On each leg of an exoskeleton the sandal hangs from the lower shank by a small quick link, and this part is what the link hooks into. The shank is 24 mm thick there, with a reamed 6 mm H7 hole right through. On its outer side there is room for a 1.6 mm washer and an M6 dome nut with 7.2 mm of usable thread. The link is of 2.5 mm wire, 21 x 7 mm inside, and must swing freely; it should bear on a point centred 16.5 mm from the shank's inner face, in line with the sandal's ring. At worst the whole 13 kg machine hangs on one foot, which pulls with 130 N along the shank. The part must not turn in service; it sits near the floor, gets dirty and is wiped with a damp cloth. Forty are needed a year.

An eye bolt does this in one piece: eye, collar, tight seat and thread. It is turned from 303 stainless, which cuts freely and needs no coating to stand damp wiping. The eye's flats are milled afterwards.

The eye is 4 mm thick, so the link's 7 mm opening swings round it. Its 6.5 mm hole passes the 2.5 mm wire with room to tilt, and is countersunk on both sides so that no edge cuts into the wire. The 3.5 mm bar beyond the hole is centred 16.5 mm from the shank.

A 13.5 mm collar, 6 mm thick, bears on the shank. Under it the first 6 mm of the stem are 6.025 mm in diameter: they are pressed into the reamed hole until the nut can draw them home, and this tight fit keeps the eye from turning. Even without the collar's help, 130 N x 16.5 mm on a 6 mm stem gives 101 MPa, well below yield. The stem is 31.9 mm long, which leaves 6.3 mm of thread in the nut.

The model, in build123d:

```python
"""Ankle pin. An eye bolt with a collar. Its nut draws it into a tight seat, which keeps the eye from turning."""

from build123d import *

EYE_AT, EYE_HOLE, EYE_BAR, EYE_T, EYE_COLLAR = 16.5, 6.5, 3.5, 4, 6      # EYE_AT: from the shank to the middle of the eye's bar
EYE_SEAT = 6.025 / 2
EYE_LAND = 6
ADD = Mode.ADD
CUT = Mode.SUBTRACT
DOWN = (Align.CENTER, Align.CENTER, Align.MAX)


def toward(point, normal):
    return Plane(origin=point, z_dir=normal).location


def plan(corners, r=0):
    """A polygon; a corner may bring a radius of its own."""
    with BuildSketch() as sketch:
        with BuildLine():
            Polyline(*[c[:2] for c in corners], close=True)
        make_face()
        for c in corners:
            if radius := (c[2] if len(c) > 2 else r):
                fillet(sketch.vertices().sort_by_distance(c[:2])[0], radius)
    return sketch.sketch


def panel(x0, x1, y0, y1, r=0):
    return plan([(x0, y0), (x1, y0), (x1, y1), (x0, y1)], r)


def slab(sketch, z0, z1, mode=ADD, plane=Plane.XY):
    extrude(plane.offset(z0) * sketch, amount=z1 - z0, dir=plane.z_dir, mode=mode)


def spun(profile, mode=ADD):
    revolve(Plane.XZ * plan(profile), Axis.Z, mode=mode)


def pegs(places, d, length, mode=ADD):
    with Locations(*places):
        Cylinder(d / 2, length, align=DOWN, mode=mode)


def drilled(places, d, depth):
    pegs(places, d, depth, CUT)


def countersink(places, d):
    with Locations(*places):
        Cone(0, d / 2, d / 2, align=DOWN, mode=CUT)


EYE_HOLE_AT = EYE_AT - EYE_BAR / 2 - EYE_HOLE / 2
EYE_R, EYE_END = EYE_HOLE / 2 + EYE_BAR, EYE_AT + EYE_BAR / 2
ANKLE_PROFILE = [(0, -EYE_END), (EYE_R - 3.5, -EYE_END), (EYE_R, 3.5 - EYE_END), (EYE_R, 0), (EYE_SEAT, 0), (EYE_SEAT, EYE_LAND), (3, EYE_LAND + 1), (3, 31.3), (2.4, 31.9), (0, 31.9)]

with BuildPart() as part:
    spun(ANKLE_PROFILE)
    for way in (1, -1):
        slab(panel(-EYE_R, EYE_R, way * EYE_T / 2, way * EYE_R), -EYE_END, -EYE_COLLAR, CUT)
        mouth = [toward((0, way * EYE_T / 2, -EYE_HOLE_AT), (0, way, 0))]
        drilled(mouth, EYE_HOLE, EYE_T)
        countersink(mouth, EYE_HOLE + 1.6)

result = part.part
```
